Inside a push-in cable connector a sprung leg waits, cocked, above the wire's path. This part holds it there and lets it go when the wire arrives. It works once.

All sizes are in mm from the part's own pivot, two 1.0 holes in walls 4.9 apart inside and 6.1 outside. The leg's tip is 0.7 thick and 4.7 wide, narrowing to 3.9 over its last 0.8. Its lower corner lies 0.8 rearward and 1.8 down, and from there the leg rises rearward at 28 degrees. It presses down with 24 N.

The wire slides forward in a trough of radius 2.45 whose floor is 6.0 below the pivot. The bundle is 2.5 to 3.2 thick. The jacket stops 12.3 behind the pivot, with 15 to 16.5 of wire bare, and the leg must be free before that. The hand can spare about 10 N for it. Afterwards the part must swing forward out of the wire's way. 1,000,000 a year, no grease.

To free a leg loaded with 24 N by a push of less than 10 N, the wire needs leverage. Two hooks curl under the leg's tip about 2 mm from the pivot, and a flag hangs across the trough where the strands meet it at about twice that radius. With friction of 0.3 the push is 24 x 0.3 / 2, or about 4 N.

The flag is bent 50 degrees out of the stem, so it leans toward the wire and stands square to it as the hooks let go, after about 20 degrees. That happens at roughly 14 mm of bare wire, before the jacket stops. The flag narrows downward to fit the round trough.

It is stamped from 0.5 mm stainless 420 and hardened to 48 HRC. The hooks have an inside radius of 0.75, one and a half thicknesses, and small round reliefs where they leave the stem. Ears 0.75 wide turn in the holes. It is tumbled, since the hooks must slide.

The part in CadQuery (millimetres):

```python
"""Trigger. Two hooks hold the leg cocked. The strands push the flag at twice the hooks' radius: 4 N trips it, 8 N when quite dry.
The pivot runs along Y through the origin and the stem is drawn flat along +X; in place, cocked, +X points forward and 58 degrees down, +Z rearward and down."""

import math

import cadquery as cq

PLAY = 0.1
BAND_T = 0.4
BAND_R = 2.05
CONTACT_T = 0.6
TROUGH_R = BAND_R + BAND_T
CONTACT_R, INSIDE_Y = TROUGH_R + CONTACT_T, TROUGH_R - PLAY
LEG_ANGLE = 28
TRIGGER_T = 0.5
TRIGGER_R = 0.75
TRIGGER_ANGLE = 58
EAR_W = 0.75
HOOK_AT, HOOK_ANGLE, CATCH, RELIEF_D = 0.75, 180 + LEG_ANGLE - TRIGGER_ANGLE, 0.7, 0.6
STEM_Y, FLAG_AT, FLAG_BEND = 1.3, 1.9, 50  # the flag leans toward the wire, and stands square to it as the hooks let go
FLAG = [(0, STEM_Y), (1.9, STEM_Y), (1.9, 2.15), (2.75, 1.65), (3.35, 0.7)]


def mirrored(half):
    return half + [(x, -y) for x, y in half[::-1]]


def bent(x, y, thickness, radius, angle, run):
    """The side view, at y, of a strip that bends toward +z at x and runs on straight."""

    def on_arc(r, turn):
        a = math.radians(turn)
        return x + r * math.sin(a), radius + thickness / 2 - r * math.cos(a)

    outer = radius + thickness
    return (
        cq.Workplane("XZ", origin=(0, y, 0))
        .moveTo(*on_arc(outer, 0))
        .threePointArc(on_arc(outer, angle / 2), on_arc(outer, angle))
        .polarLine(run, angle)
        .polarLine(thickness, angle + 90)
        .polarLine(run, angle + 180)
        .threePointArc(on_arc(radius, angle / 2), on_arc(radius, 0))
        .close()
    )


ear, knee_z = EAR_W / 2, TRIGGER_R + TRIGGER_T / 2

top = (
    cq.Workplane("XY")
    .polyline(mirrored([(-ear, CONTACT_R), (ear, CONTACT_R), (ear, INSIDE_Y), (HOOK_AT, INSIDE_Y), (HOOK_AT, STEM_Y), (FLAG_AT, STEM_Y)]))
    .close()
    .extrude(TRIGGER_T / 2, both=True)
)
hook = bent(HOOK_AT, STEM_Y, TRIGGER_T, TRIGGER_R, HOOK_ANGLE, CATCH).extrude(-(INSIDE_Y - STEM_Y))
knee = (
    cq.Workplane("YZ", origin=(FLAG_AT, 0, 0))
    .rect(2 * STEM_Y, TRIGGER_T)
    .revolve(FLAG_BEND, (0, knee_z), (-1, knee_z))
)
flag = (
    cq.Workplane("XY", origin=(FLAG_AT, 0, 0))
    .polyline(mirrored(FLAG))
    .close()
    .extrude(TRIGGER_T / 2, both=True)
    .rotate((FLAG_AT, 0, knee_z), (FLAG_AT, -1, knee_z), FLAG_BEND)
)
reliefs = (
    cq.Workplane("XY")
    .pushPoints([(HOOK_AT, STEM_Y), (HOOK_AT, -STEM_Y)])
    .circle(RELIEF_D / 2)
    .extrude(TRIGGER_T, both=True)
)

result = top.union(hook).union(hook.mirror("XZ")).union(knee).union(flag).cut(reliefs)
```
